- Floor of a drone's camera cage. Datum: the aircraft's centre, x forward; z 0 at this plate's underside.
- Rests on four rubber dampers at x 22 and 62, y ±23.5: 8 mm necks that grip 2 mm, with the soft bulb below.
- Spacers above, M2, at x 25.5 and 67.5, y ±13.
- Transmitter, 32.5 x 30.5 mm, centred at x 46.5, passes through the plate; all its leads but the camera's leave at the rear, and stay plugged in when it is lifted.
- Two 1.7 mm pegs from above at x 72.5, y ±12.6.
- Camera, 20 mm wide, pivots at x 83.5, z 5.5; its flat back is 8.7 mm behind the pivot and free across the middle 11.6 mm. It must stop when level and at 44° up.
- The cage weighs 60 g and pulls with about 17 N in a crash.
- No carbon laminate in stock. Outdoors, 2,000 a year.

The damper necks fix the thickness at 2 mm. I use 7075-T6 sheet, routed in one set-up with the underside up, then tumbled and anodised.

A 33.5 x 31.5 mm window clears the transmitter by 0.5 mm all round. A bay behind it, 4.5 mm deep and 19 wide, lets the unit lift out with its leads on. Ears carry the four dampers; their holes are broken by 0.3 mm on the bulb's side to spare the rubber.

Two prongs reach forward to x 74.8. The level camera's back lies flat against their tips, and at 44 degrees it meets their upper edge, so one feature makes both stops. They stand at y 2 to 5.4, inside the free strip. Pockets in the side rails and front leave 0.8 mm floors.

The part in build123d (millimetres):

```python
"""Lower cage plate."""

from build123d import *

DECK = 35
LOWER_T = 2
POCKET_FLOOR = 0.8  # pockets in the underside lighten the plate
M2_CLEAR = 2.2
M16_CLEAR = 1.8
EDGE_BREAK = 0.3
DAMPER_X = (22, 62)
DAMPER_Y = 23.5
NECK_D = 8
BULB_H = 10
CAGE_FLOOR = DECK + BULB_H
CAGE_LOW = CAGE_FLOOR + LOWER_T
SPACER_X = (25.5, 67.5)
SPACER_Y = 13
UNIT_X = 46.5
LOWER_EDGE = [(69.5, 10.6, 1.5), (79, 10.6, 0.8), (79, 12.6, 1), (69.5, 19, 6), (69.5, 31, 7.4), (56.5, 31, 7), (53.5, 22.3, 4), (30.5, 22.3, 4), (27.5, 31, 7), (14.5, 31, 7.4), (14.5, 18.5, 7), (21.5, 14, 4)]
LOWER_POCKETS = [
    [(26, 16.7, 1.3), (58, 16.7, 1.3), (56, 21.4, 1.5), (28, 21.4, 1.5)],
    [(64.2, -10, 1.5), (68.6, -10, 1.5), (68.6, 10, 1.5), (64.2, 10, 1.5)],
]
UNIT_WINDOW, UNIT_WINDOW_R = (33.5, 31.5), 2.5
LEAD_BAY = (4.5, 19)  # behind the window: the transmitter lifts out with its leads plugged in
PIVOT = (83.5, CAGE_LOW + 3.5)
CAMERA_W = 20
CAMERA_BACK = -8.7
STOP_X, STOP_Y = PIVOT[0] + CAMERA_BACK, (2, 5.4)  # the camera's back meets two prongs of the lower plate at both ends of its tilt
CHEEK_T = 2.6
CHEEK_PEG = (5, CAMERA_W / 2 + CHEEK_T - SPACER_Y)
FLIP = Rot(X=180)


def both_sides(half):
    """The corners of a whole outline from those of its left half."""
    return half + [(x, -y, r) for x, y, r in half[::-1] if y]


def rounded(corners, plane=Plane.XY):
    """A sketch from corners (x, y, radius)."""
    with BuildSketch(plane) as sketch:
        with BuildLine():
            FilletPolyline(*[c[:2] for c in corners], radius=[c[2] for c in corners], close=True)
        make_face()
    return sketch.sketch


def pocket_shape(pockets):
    """All pockets of a plate, from those on its left and those across its middle."""
    with BuildSketch() as shape:
        for corners in pockets:
            add(rounded(corners))
            if all(y > 0 for _, y, _ in corners):
                add(rounded([(x, -y, r) for x, y, r in corners]))
    return shape.sketch


DAMPERS = [(x, s * DAMPER_Y) for x in DAMPER_X for s in (1, -1)]
SPACERS = [(x, s * SPACER_Y) for x in SPACER_X for s in (1, -1)]
CHEEK_PEGS = [(SPACER_X[1] + CHEEK_PEG[0], s * (SPACER_Y + CHEEK_PEG[1])) for s in (1, -1)]


def lower_plate_shape():
    with BuildSketch() as shape:
        root = LOWER_EDGE[0][0]
        add(rounded(both_sides([(root, STOP_Y[0], 1.5), (STOP_X, STOP_Y[0], 0.5), (STOP_X, STOP_Y[1], 0.5), (root, STOP_Y[1], 1.5), *LOWER_EDGE])))
        with Locations((UNIT_X, 0)):
            RectangleRounded(*UNIT_WINDOW, UNIT_WINDOW_R, mode=Mode.SUBTRACT)
        with Locations((UNIT_X - UNIT_WINDOW[0] / 2, 0)):
            RectangleRounded(2 * LEAD_BAY[0], LEAD_BAY[1], UNIT_WINDOW_R, mode=Mode.SUBTRACT)
    return shape.sketch


with BuildPart() as plate:
    extrude(lower_plate_shape(), LOWER_T, dir=(0, 0, 1))
    extrude(pocket_shape(LOWER_POCKETS), LOWER_T - POCKET_FLOOR, dir=(0, 0, 1), mode=Mode.SUBTRACT)
    with Locations(*[Pos(x, y) * FLIP for x, y in DAMPERS]):
        CounterSinkHole(NECK_D / 2, NECK_D / 2 + EDGE_BREAK, counter_sink_angle=90)
    with Locations(*SPACERS):
        Hole(M2_CLEAR / 2)
    with Locations(*CHEEK_PEGS):
        Hole(M16_CLEAR / 2)

result = plate.part
```
